Seven loose rollers guide an orbiting star in a hydraulic motor. The stator ring holds the rollers and forms the outer wall of the working chambers.

Requirements, with angles seen from the shaft end:
- rollers 13.48 mm in diameter and 55.95 mm long, free to turn, on a 66 mm circle, the first at -90°; they must not fall inward;
- the star's tips sweep a 62.5 mm circle and must not touch the ring;
- flat plates close both ends, with 0.05 mm of play for the rollers;
- oil at 250 bar in the chambers, and a torque reaction of 740 N·m;
- four M10 tie bolts on a 104 mm circle at 45°;
- 5 mm dowels at radius 49, at 56° and 146°: two from the front, reaching in 7.5 mm, and two that this ring holds tight at its rear, 10.5 mm deep;
- case oil passes through at -110° and -70°, from 5 mm holes at radius 38 in front to 3 mm holes at radius 37 behind;
- an 85 x 2 O-ring at the rear joint, whose groove must drain to the case, also to a 3 mm vent at radius 38, 90°.

Rollers need pockets that hold them, so the pockets' centres lie 1 mm outside the ring's bore. With a 64 mm bore and 13.5 mm pockets, each opening is about 13.1 mm wide, and a 13.48 mm roller can't drop out. The same bore clears the star's tips by 0.7 mm.

The ring is 56 mm wide, which gives the rollers their 0.05 mm. It is sand cast in ductile iron with 1° of draft outside. The pockets are drilled while they are still full circles, before the bore opens them, and are then ground in one holding so that their spacing stays true.

Behind the roller at -90° the wall is only 10.8 mm thick next to the O-ring groove. At 250 bar that gives 25 × 39.75/10.8 = 92 MPa, which ductile iron bears easily.

Rear dowel holes are 0.03 mm under size for a press fit, and the front ones 0.03 mm over. Two nicks drain the O-ring groove into the case oil holes, and a third joins it to the vent.

CAD program (CadQuery, mm):

```python
"""Stator ring."""

import math
import cadquery as cq

GEAR_W = 56
BODY, LUG_R, DRAFT = 103, 12, 1
BOLT_CIRCLE = 104
BOLT_HOLE = 10.5
BOLT_XY = BOLT_CIRCLE / 2 * math.sqrt(0.5)
BOLTS = [(x * BOLT_XY, y * BOLT_XY) for x, y in ((1, 1), (-1, 1), (-1, -1), (1, -1))]
SECTION_RING = 85
GROOVE_W = 2.7
GROOVE_H = 1.5
DOWEL_D = 5
DOWEL_R = 49
DOWEL_ANGLES = (56, 146)
DOWEL_DEPTH = 12
PRESS, SLIP = -0.03, 0.03  # reamed holes for pins
ROLLERS = 7
ROLLER_D = 13.5
ROLLER_CIRCLE = 66
STATOR_BORE = 64
LEAK_R = 38
LEAK_D = 5
LEAK_ANGLES = (-110, -70)  # the holes lie 3.5 from the bore and 4 from the nearest pocket
NICK_R = (LEAK_R, SECTION_RING / 2)
NICK_W = 2.5
VENT_ANGLE = 90


def polar(r, angle):
    return r * math.cos(math.radians(angle)), r * math.sin(math.radians(angle))


def drilled(d, depth):
    """A blind hole down from z = 0, with the point of a 140 degree drill."""
    tip = -depth - d / 2 * math.tan(math.radians(20))
    return (
        cq.Workplane("XZ")
        .polyline([(0, 0), (0, tip), (d / 2, -depth), (d / 2, 0)])
        .close()
        .revolve(360, (0, 0, 0), (0, 1, 0))
    )


def section(plane):
    """The body's outline: four lugs, joined by bulging arcs that touch them."""
    flat = BODY / 2 - LUG_R
    back = (2 * BOLT_XY**2 - flat**2) / (2 * (flat - BOLT_XY))  # from the axis to an arc's centre
    reach = math.hypot(BOLT_XY, BOLT_XY + back)
    x = BOLT_XY + LUG_R * BOLT_XY / reach
    y = BOLT_XY + LUG_R * (BOLT_XY + back) / reach
    corner = BOLT_XY + LUG_R * math.sqrt(0.5)
    outline = plane.moveTo(y, x)
    for c, s in ((1, 0), (0, 1), (-1, 0), (0, -1)):
        lug, lug_end, bulge, bulge_end = [
            (c * px - s * py, s * px + c * py)
            for px, py in ((corner, corner), (x, y), (0, BODY / 2), (-x, y))
        ]
        outline = outline.threePointArc(lug, lug_end).threePointArc(bulge, bulge_end)
    return outline.close()


DOWELS = [polar(DOWEL_R, a) for a in DOWEL_ANGLES]
LEAKS = [polar(LEAK_R, a) for a in LEAK_ANGLES]

# A cast prism that hangs from its parting plane
body = section(cq.Workplane("YX", origin=(0, 0, GEAR_W))).extrude(GEAR_W, taper=DRAFT)

body = body.cut(cq.Workplane("XY").circle(STATOR_BORE / 2).extrude(GEAR_W))
body = body.cut(cq.Workplane("XY").pushPoints(BOLTS).circle(BOLT_HOLE / 2).extrude(GEAR_W))

# The groove for a section's O-ring, in its rear face
body = body.cut(
    cq.Workplane("XY")
    .circle(SECTION_RING / 2 + GROOVE_W)
    .circle(SECTION_RING / 2)
    .extrude(GROOVE_H)
)

# Radial slots with round ends
for angle in (*LEAK_ANGLES, VENT_ANGLE):
    body = body.cut(
        cq.Workplane("XY")
        .pushPoints([polar(sum(NICK_R) / 2, angle)])
        .slot2D(NICK_R[1] - NICK_R[0] + NICK_W, NICK_W, angle)
        .extrude(GROOVE_H)
    )

body = body.cut(
    cq.Workplane("XY")
    .polarArray(ROLLER_CIRCLE / 2, -90, 360, ROLLERS)
    .circle(ROLLER_D / 2)
    .extrude(GEAR_W)
)
body = body.cut(cq.Workplane("XY").pushPoints(LEAKS).circle(LEAK_D / 2).extrude(GEAR_W))

# In the joint faces, for the dowels of the plates next to it
rear_hole = drilled(DOWEL_D + PRESS, DOWEL_DEPTH).rotate((0, 0, 0), (1, 0, 0), 180)
front_hole = drilled(DOWEL_D + SLIP, DOWEL_DEPTH)
for x, y in DOWELS:
    body = body.cut(rear_hole.translate((x, y, 0)))
    body = body.cut(front_hole.translate((x, y, GEAR_W)))

result = body
```
